A fixed axle carries a pair of free-running wheels at the front of each track. It goes through a steel sleeve in the side frame, 39 mm long with a 10.1 mm bore, and one wheel sits at each end.

Each wheel has a 20 mm long hub with ball bearings of 10 mm bore, and its inner face rests on the sleeve's end. Outside it come a 2 mm washer and an M10 lock nut 11.4 high. The wheels must come off with ordinary spanners.

In the worst landing the vehicle falls on this one axle: 1.96 kN on each wheel, at the middle of its hub. It works in water and mud. Two hundred a year.

The worst section is where the axle leaves the sleeve. The wheel's middle is 10 mm further out, so 1.96 kN gives 19.6 N m. On a 10 mm shank that is about 200 MPa, comfortable for C45 and close for plain mild steel.

The shank is turned to 9.97 mm over its whole length, so bearings and sleeve slide on from either end. There is no shoulder: sleeve, bearing rings, washers and nuts form one clamped stack.

The length is 109 mm: 39 for the sleeve, 40 for the two hubs and 15 at each end. Washer and nut take 13.4 of those 15, which leaves 1.6 mm of thread showing. The M10 threads are also 15 mm long and so stop at the hub's outer face. The bearings sit on plain shank, and no thread lies in the bent section. Zinc plating keeps rust off.

The model, in CadQuery:

```python
"""Wheel axle."""

import cadquery as cq

PITCH = {2: 0.4, 3: 0.5, 4: 0.7, 5: 0.8, 6: 1, 8: 1.25, 10: 1.5, 12: 1.75, 14: 2}
WHEEL_HUB = 20
WHEEL_IN = 19.5
WHEEL_BOLT = 10
AXLE_PLAY = 0.03
NUT_STACK = {10: 15, 12: 18}  # washer, lock nut and the thread that stands out

AXLE_HALF = WHEEL_IN + WHEEL_HUB + NUT_STACK[WHEEL_BOLT]

shank = WHEEL_BOLT - AXLE_PLAY
tip = PITCH[WHEEL_BOLT] * 0.7

stud = (
    cq.Workplane("XZ")
    .polyline([
        (0, -AXLE_HALF),
        (WHEEL_BOLT / 2 - tip, -AXLE_HALF),
        (shank / 2, -AXLE_HALF + tip),
        (shank / 2, AXLE_HALF - tip),
        (WHEEL_BOLT / 2 - tip, AXLE_HALF),
        (0, AXLE_HALF),
    ])
    .close()
    .revolve(360, (0, 0), (0, 1))
)

result = stud
```
